- Clear window for a tilting camera on an underwater vehicle. 50 a year.
- Datum: the housing's flat front face, whose bore is 102 mm. An O-ring groove in it runs from 109.8 to 115.1 across.
- A clamping ring holds the rim. Its recess is 119.4 across and 3.5 deep, and its lip has a bore of 113.
- The camera turns 75° up and down about a point on the axis, 22 mm ahead of the datum. With its cradle it sweeps a sphere of 45 mm radius.
- The picture must not shift or distort as the camera tilts.
- Proof pressure outside: 15 bar. Air inside.
- Sunlight, sea water and scratches from handling.

If the picture is to stay true at every tilt, the window must be a sphere about the tilt axis. Its inner radius is 50 mm, 5 more than the camera sweeps. A skirt carries its centre 22 mm ahead of the face.

With a 5 mm wall the sphere sees 1.5 × 55 / (2 × 5) = 8 MPa at proof pressure. The skirt is worse: 1.5 × 56 / 5.1 = 16 MPa at its root, still modest for acrylic in compression.

It is turned from a cast acrylic block, polished and annealed. Pressure-forming from sheet would need only one simple tool, but the wall has about 2.5 times the area of the sheet that it would be drawn from. The sheet would thin to about 40% on average, and most at the crown, which would weaken the window and distort the picture. The skirt tapers by 3°, which widens its foot to 102.2 mm inside, to match the housing's bore.

The flange is 119 mm across and turned on both faces to 3.5 mm: one seals on the O-ring, the other fits the clamping ring. The skirt stands over the land inside the O-ring. Water pushes it there with about 15 kN, or 13 MPa, so the flange is hardly bent.

CAD program (FreeCAD, mm):

```python
"""Dome. Z points forward along the axis; the datum, the housing's front face, lies at z = POD_FACE, 21 mm ahead of the origin."""

import math

import FreeCAD as App
import Part
from FreeCAD import Vector

POD_FACE = 21
DOME_R, DOME_T, DOME_Z, DOME_FLANGE_D, DOME_FLANGE_T = 55, 5, 43, 119, 3.5  # the flange is faced on both sides
DOME_DRAFT = 1.1  # 3 degrees on the skirt
DOME_ROOT = DOME_R + DOME_DRAFT - 0.1


def quarter_arc(radius):
    mid = radius * math.sqrt(0.5)
    return Part.Arc(
        Vector(radius, 0, DOME_Z),
        Vector(mid, 0, DOME_Z + mid),
        Vector(0, 0, DOME_Z + radius),
    ).toShape()


def dome_section():
    inner = DOME_R - DOME_T
    skirt = Part.makePolygon([
        Vector(inner, 0, DOME_Z),
        Vector(inner + DOME_DRAFT, 0, POD_FACE),
        Vector(DOME_FLANGE_D / 2, 0, POD_FACE),
        Vector(DOME_FLANGE_D / 2, 0, POD_FACE + DOME_FLANGE_T),
        Vector(DOME_ROOT, 0, POD_FACE + DOME_FLANGE_T),
        Vector(DOME_R, 0, DOME_Z),
    ])
    crown = Part.makeLine(Vector(0, 0, DOME_Z + DOME_R), Vector(0, 0, DOME_Z + inner))
    return Part.Face(Part.Wire(skirt.Edges + [quarter_arc(DOME_R), crown, quarter_arc(inner)]))


dome = dome_section().revolve(Vector(0, 0, 0), Vector(0, 0, 1), 360)

result = dome
Part.show(result)
```
